- First gear of a small battery drive: sits on the motor's shaft and turns a wheel at 3.33:1.
- Motor shaft: 2 mm, knurled, ending 7.5 mm from the motor's face.
- Gearbox floor: its inner face is 1.8 mm from the motor's face.
- Mating wheel: PA6, 40 teeth, module 0.5, 20°, profile shift −0.3, centre distance 13.05 mm, lying 3.3 to 6.3 mm from the motor's face.
- 7,500 rpm both ways; 1.8 mN m at stall. Greased, closed box.
- Must be fitted at the right depth without a gauge.
- 60,000 a year.

A 40-tooth wheel at 3.33:1 fixes 12 teeth. So few would be undercut at the root, so I shift the profile by +0.3, which matches the wheel's −0.3. The load is slight: 1.8 mN m at 3 mm radius is 0.6 N.

Moulded acetal runs quietly against the nylon wheel and leaves about 1.5 mm between bore and tooth root. The bore is 1.94 mm, a press fit on the knurled 2 mm shaft, with a lead-in at its mouth.

Depth is set by making the bore blind, 4.8 mm deep: the assembler presses until the shaft bottoms. The pinion then starts 2.7 mm from the motor's face, 0.9 clear of the gearbox floor, and its teeth cover the wheel with 0.6 mm to spare on one side and 2.2 on the other. The closed end is 1 mm thick and takes the gate, away from teeth and bore.

The part in FreeCAD (millimetres):

```python
"""Motor pinion. Its bore is blind, so that it is pressed on until the motor's shaft bottoms.

Its open end, toward the motor, lies on z = 0. CASE_ and _LEVEL heights count from the middle of the machine, where the motor's face is at CASE_BACK.
"""

import math
import FreeCAD as App
import Part
from FreeCAD import Vector

LEAD_IN = 0.3
MODULE = 0.5
PINION_TEETH = 12
SHIFT = 0.3
CASE_FLOOR = 46.4
CASE_BACK = CASE_FLOOR - 1.8
FIRST_LEVEL = CASE_FLOOR + 1.5
PIN_D = 2
MOTOR_SHAFT = 7.5


def polar(r, degrees):
    return Vector(r * math.cos(math.radians(degrees)), r * math.sin(math.radians(degrees)), 0)


def pins(spots, z0, z1, d):
    return [Part.makeCylinder(d / 2, abs(z1 - z0), Vector(x, y, min(z0, z1))) for x, y in spots]


def lead_ins(spots, mouth, way, d, size=LEAD_IN):
    """Chamfers at the height mouth of holes of diameter d, which go in upward (way 1) or downward (-1)."""
    return [Part.makeCone(d / 2 + size + 0.1, d / 2 - 0.1, size + 0.2, Vector(x, y, mouth - way * 0.1), Vector(0, 0, way)) for x, y in spots]


ORIGIN = [(0, 0)]


def teeth(module, count, shift=0.0):
    """An involute gear of 20 degrees, with a tooth on +x and 0.14 module of backlash to a pair."""
    pitch, angle = module * count / 2, math.radians(20)
    base, tip, root = pitch * math.cos(angle), pitch + module * (1 + shift), pitch - module * (1.25 - shift)
    involute = lambda a: math.tan(a) - a
    half = lambda r: math.degrees((math.pi / 2 + 2 * shift * math.tan(angle) - 0.07) / count + involute(angle) - involute(math.acos(min(base / r, 1))))
    start = max(base, root)
    radii = [start, start + 0.4 * (tip - start), tip]
    edges = []
    for k in range(count):
        at = 360 * k / count
        edges.append(Part.Arc(*[polar(r, at - half(r)) for r in radii]).toShape())
        edges.append(Part.makeLine(polar(tip, at - half(tip)), polar(tip, at + half(tip))))
        edges.append(Part.Arc(*[polar(r, at + half(r)) for r in radii[::-1]]).toShape())
        gap = [polar(start, at + half(start)), polar(root, at + half(start) + 0.3), polar(root, at + 360 / count - half(start) - 0.3), polar(start, at + 360 / count - half(start))]
        gap = gap if start - root > 0.05 else gap[::3]
        edges += [Part.makeLine(a, b) for a, b in zip(gap, gap[1:])]
    return Part.Face(Part.Wire(edges))


PINION_LEVEL = FIRST_LEVEL - 0.6

bore = CASE_BACK + MOTOR_SHAFT - PINION_LEVEL
pinion = teeth(MODULE, PINION_TEETH, SHIFT).extrude(Vector(0, 0, bore + 1))
pinion = pinion.cut(pins(ORIGIN, 0, bore, PIN_D - 0.06))
pinion = pinion.cut(lead_ins(ORIGIN, 0, 1, PIN_D - 0.06))

result = pinion
Part.show(result)
```
